This piece turns a piston's stroke into the opposite travel of two gripper jaws. It slides 3.5 mm along the bore axis in a channel 11 mm deep, between floor and cover, and should itself end the stroke at both.

Jaw arms lie above and below it, 7.05 apart. With the jaws closed, their heels stand 9 from the axis on either side. Each has a slot 5.05 wide at 45 degrees to the axis, its floor 5.3 from the axis; the two slope opposite ways. A slanted window 4.1 wide leads on through each arm. Behind it, the channel wall, 7.95 from the axis, has a guide groove 3.37 wide and straight-sided to 10.8. It starts 1.5 ahead of the channel's floor.

From the rear comes a hollow 6.35 mm rod, which a 45-degree cone narrows to a 5.45 mm spigot, 1.3 long, and an 8-32 screw through it that pulls 2.3 kN. The piston pushes with 401 N and pulls with 379 N. With jaws open, 7.3 mm of each slot's closing flank bears. All runs in grease; 500 a year.

The stroke sets the length: 11 − 3.5 = 7.5 mm, so the block meets floor and cover itself. It is 7 mm thick, to slide between the arms, and 16 wide.

A wing 5 mm wide rises on each side to 4.9 from the axis. Each carries half the pull: 190 / cos 45° = 269 N. With the jaws open, about 7.3 × 1.37 mm of flank still bears, so the pressure is about 27 MPa. That is low, but it rubs at every stroke, hence 16MnCr5, milled, hardened and ground on wings, lugs and sides.

The wings push in opposite directions and twist the block. A 3.8 mm lug on each, with flats 3.32 apart, runs in the guide with 0.05 mm of play and holds it. The lug's foot has a 0.38 mm radius, as it is bent there.

A 5.6 mm counterbore, 1.5 deep, centres the rod to within 0.075 mm, and its floor takes the screw's pull. Its mouth is chamfered to 6.2 mm, as the rod's cone is 5.85 mm wide there and would otherwise land first. The 8-32 thread runs through the remaining 6 mm.

CAD program (FreeCAD, mm):

```python
"""Cam driver. Z is the bore axis, with the rear face on Z = 0; the jaw arms lie above and below along Y."""

import FreeCAD as App
import Part
from FreeCAD import Vector
from math import cos, radians, sqrt, tan

UNC_8_D = 4.17
LEAD_IN = 0.3
PLAY = 0.05
COAT = 0.03  # what hard anodising takes off a width
JAW_TRAVEL = 3.5
CAM_ANGLE = 45
STROKE = JAW_TRAVEL / tan(radians(CAM_ANGLE))
CHANNEL_L = 11
GUIDE_W = 3.4
GUIDE_Y = 10.8
DRIVER_W, DRIVER_T = 16, 7
DRIVER_L = CHANNEL_L - STROKE
WING_W, WING_Y = 5, 4.9
LUG_D, LUG_FLATS, LUG_Y = 3.8, GUIDE_W - PLAY - COAT, GUIDE_Y - 0.1
ROOT_R = 0.38  # at the foot of each lug, and in the corners of the jaws' slots
SPIGOT_D = 5.45
COUNTERBORE_D = SPIGOT_D + 0.15
COUNTERBORE_L = 1.5


def turned(profile):
    """A solid of revolution about Z from (diameter, z) corners."""
    points = [Vector(d / 2, 0, z) for d, z in profile]
    face = Part.Face(Part.makePolygon(points + points[:1]))
    return face.revolve(Vector(0, 0, 0), Vector(0, 0, 1), 360)


# The wing slants across the full length of the driver
lean = DRIVER_L / 2 * tan(radians(CAM_ANGLE))
half_w = WING_W / 2 / cos(radians(CAM_ANGLE))
corners = [
    Vector(lean - half_w, 0, 0),
    Vector(lean + half_w, 0, 0),
    Vector(-lean + half_w, 0, DRIVER_L),
    Vector(-lean - half_w, 0, DRIVER_L),
]
wing = Part.Face(Part.makePolygon(corners + corners[:1])).extrude(Vector(0, WING_Y, 0))

# Round lug with two flats
foot = Vector(0, WING_Y, DRIVER_L / 2)
x = LUG_FLATS / 2
z = sqrt((LUG_D / 2) ** 2 - x ** 2)
p1 = foot + Vector(x, 0, -z)
p2 = foot + Vector(x, 0, z)
p3 = foot + Vector(-x, 0, z)
p4 = foot + Vector(-x, 0, -z)
outline = Part.Wire([
    Part.LineSegment(p1, p2).toShape(),
    Part.Arc(p2, foot + Vector(0, 0, LUG_D / 2), p3).toShape(),
    Part.LineSegment(p3, p4).toShape(),
    Part.Arc(p4, foot - Vector(0, 0, LUG_D / 2), p1).toShape(),
])
lug = Part.Face(outline).extrude(Vector(0, LUG_Y - WING_Y, 0))
wing = wing.fuse(lug).removeSplitter()
root = [e for e in wing.Edges if e.CenterOfMass.distanceToPoint(foot) < LUG_D / 2]
wing = wing.makeFillet(ROOT_R, root)

driver = Part.makeBox(DRIVER_W, DRIVER_T, DRIVER_L, Vector(-DRIVER_W / 2, -DRIVER_T / 2, 0))
driver = driver.multiFuse([wing, wing.rotated(Vector(0, 0, 0), Vector(0, 0, 1), 180)]).removeSplitter()
# Counterbore for the rod's spigot, thread for the piston screw
driver = driver.cut(turned([(0, 0), (COUNTERBORE_D + 2 * LEAD_IN, 0), (COUNTERBORE_D, LEAD_IN),
                            (COUNTERBORE_D, COUNTERBORE_L), (UNC_8_D, COUNTERBORE_L),
                            (UNC_8_D, DRIVER_L), (0, DRIVER_L)]))

result = driver.removeSplitter()
Part.show(result)
```
